Job: hold a reducer in the cheek of a robot's forearm, and support its input shaft against the pull of a belt. Datum: the reducer's mounting face, outwards positive.

- Cheek: recess Ø70.5, 4 mm deep, its floor level with the datum; six M3 threads on Ø63. Belt and cover need the outer face flush.
- Reducer: Ø55 outside, centred by a bore in the cheek under the recess; six M3 threads on Ø49, inner bore Ø36.4, open towards this part and filled with grease.
- Shaft: Ø5, in a sealed bearing 5 x 13 x 4 whose inner end lies at -1.5. A Ø7 collar follows outside it.
- Belt: 50 N, 7 mm outside that bearing's middle; a second bearing sits 17 mm further in. The belt leaves towards 0° and is 17 mm high over its backs.
- A cover is screwed on at 180° on Ø63, with M3.
- Peak torque: 19 N m. 450 a year.

Bearing, reducer and cheek share one axis, so this is a lathe part in 6061, drilled afterwards on the mill. It is a disc of 70 x 4 mm that fills the cheek's recess flush.

A spigot 1.5 mm high centres it in the reducer's 36.4 mm bore. The bearing's seat starts in the spigot and is 4 mm deep, which leaves a 1.5 mm lip outside with an 11 mm hole for the shaft's collar. The bearing carries 50 x (17 + 7)/17 = 71 N, more than the belt's own pull. This load stands still on the outer ring, so a sliding fit would bear it too; a light press fit takes out the play and closes the seat against the grease.

Two circles of six 3.4 mm holes hold the reducer and the cheek. At 19 N m the inner screws see 19/(0.0245 x 6) = 129 N each. Both circles start at 30°, so the belt runs out between the screw heads: the nearest stands about 9.5 mm from its middle, and the belt's back 8.5. A tapped M3 at 180° takes the cover. The flat face, bedded on liquid gasket, shuts the grease in together with the sealed bearing.

The part in build123d (millimetres):

```python
"""Bend carrier."""

import math
from typing import NamedTuple
from build123d import *

STOCK = 2
FIT = 0.03
PRESS = 0.02
LEAD = 0.5
FINE_PITCH = {8: 1}  # the thread of an M8 connector to IEC 61076-2-104
PITCH = {2.5: 0.45, 3: 0.5, 4: 0.7, 5: 0.8, 6: 1, 10: 1.5, **FINE_PITCH}
CARRIER_D, CARRIER_T, CARRIER_PCD, CARRIER_SPIGOT = 70, 4, 63, 1.5
INPUT_BEARING = (5, 13, 4)


class Reducer(NamedTuple):
    d: float
    ring_h: float
    height: float
    pcd: float
    count: int
    screw: int
    out_d: float
    out_pcd: float
    out_count: int
    out_screw: int
    cup_r: float
    hollow: float = 0
    shaft: float = 0
    shaft_end: float = 0
    spigot: float = 0


WRIST_GEAR = Reducer(55, 22, 25, 49, 6, 3, 36, 29, 12, 3, 18)


def up(z, x=0, y=0):
    return Location((x, y, z))


def polar(r, angle):
    return r * math.cos(math.radians(angle)), r * math.sin(math.radians(angle))


def circle(pcd, count, start=0):
    return [polar(pcd / 2, start + 360 * k / count) for k in range(count)]


class Holes(NamedTuple):
    """Like holes in a face whose z points out of the metal. kind: drill, ream or tap (d is then the thread); sink: a counterbore."""
    at: Location
    points: list
    d: float
    depth: float
    kind: str = "drill"
    through: bool = False
    sink: tuple = ()

    @property
    def drilled(self):
        return self.depth + (0 if self.through or self.kind == "drill" else 3 * PITCH[self.d] if self.kind == "tap" else 1)

    def places(self, lift=0):
        return [self.at * Pos(x, y, lift) for x, y in self.points]


class Seat(NamedTuple):
    """A bore in a casting, from the face `at` down; cored: the diameter that the casting brings; fit: finished with the boring head."""
    at: Location
    d: float
    depth: float
    cored: float = 0
    fit: bool = False


def outline(points, plane=Plane.XY):
    """A polygon; a third number rounds that corner."""
    turn = sum(a[0] * b[1] - b[0] * a[1] for a, b in zip(points, [*points[1:], points[0]]))
    with BuildSketch(plane) as sketch:
        Polygon(*[p[:2] for p in (points if turn > 0 else points[::-1])], align=None)
        for p in points:
            if len(p) > 2:
                fillet(sketch.vertices().sort_by_distance((p[0], p[1], 0))[0], p[2])
    return sketch.sketch


def turned(profile, at=Location()):
    """The solid of an (r, z) profile."""
    with BuildPart() as part:
        revolve(outline(profile, Plane.XZ), Axis.Z)
    return at * part.part


def machine(*features):
    """Cuts seats and holes into the part that is being built."""
    for f in features:
        r = f.d / 2
        if isinstance(f, Seat):
            mouth = [(r, -LEAD), (r + LEAD, 0), (r + LEAD, STOCK + 2)] if f.fit else [(r, STOCK + 2)]
            add(turned([(0, -f.depth), (r, -f.depth), *mouth, (0, STOCK + 2)], f.at), mode=Mode.SUBTRACT)
            continue
        core, end = r - (PITCH[f.d] / 2 if f.kind == "tap" else 0.1), -f.depth - 0.5 * f.through
        tip = [(0, -f.drilled), (core, -f.drilled), (core, end)] if f.drilled > f.depth else [(0, end)]
        mouth = [(r, -f.sink[1]), (f.sink[0] / 2, -f.sink[1]), (f.sink[0] / 2, 0.5)] if f.sink else [(r, 0.5)]
        hole = turned([*tip, (r, end), *mouth, (0, 0.5)])
        add([place * hole for place in f.places()], mode=Mode.SUBTRACT)


CARRIER_PILOT, CARRIER_SEAT = WRIST_GEAR.cup_r + 0.2 - FIT / 2, (INPUT_BEARING[1] - PRESS / 2) / 2
CARRIER_PROFILE = [(CARRIER_SEAT + 0.3, -CARRIER_SPIGOT), (CARRIER_PILOT - 0.3, -CARRIER_SPIGOT), (CARRIER_PILOT, 0.3 - CARRIER_SPIGOT), (CARRIER_PILOT, 0), (CARRIER_D / 2, 0), (CARRIER_D / 2, CARRIER_T - LEAD),
                   (CARRIER_D / 2 - LEAD, CARRIER_T), (5.5, CARRIER_T), (5.5, INPUT_BEARING[2] - CARRIER_SPIGOT), (CARRIER_SEAT, INPUT_BEARING[2] - CARRIER_SPIGOT), (CARRIER_SEAT, 0.3 - CARRIER_SPIGOT)]
TRUNNION_HOLES = [Holes(up(CARRIER_T), circle(CARRIER_PCD, 6, 30), 3.4, CARRIER_T, through=True), Holes(up(CARRIER_T), [(-CARRIER_PCD / 2, 0)], 3, CARRIER_T, "tap", True)]
CARRIER_HOLES = [*TRUNNION_HOLES, Holes(up(CARRIER_T), circle(WRIST_GEAR.pcd, 6, 30), 3.4, CARRIER_T, through=True)]

with BuildPart() as part:
    revolve(outline(CARRIER_PROFILE, Plane.XZ), Axis.Z)
    machine(*CARRIER_HOLES)

result = part.part
```
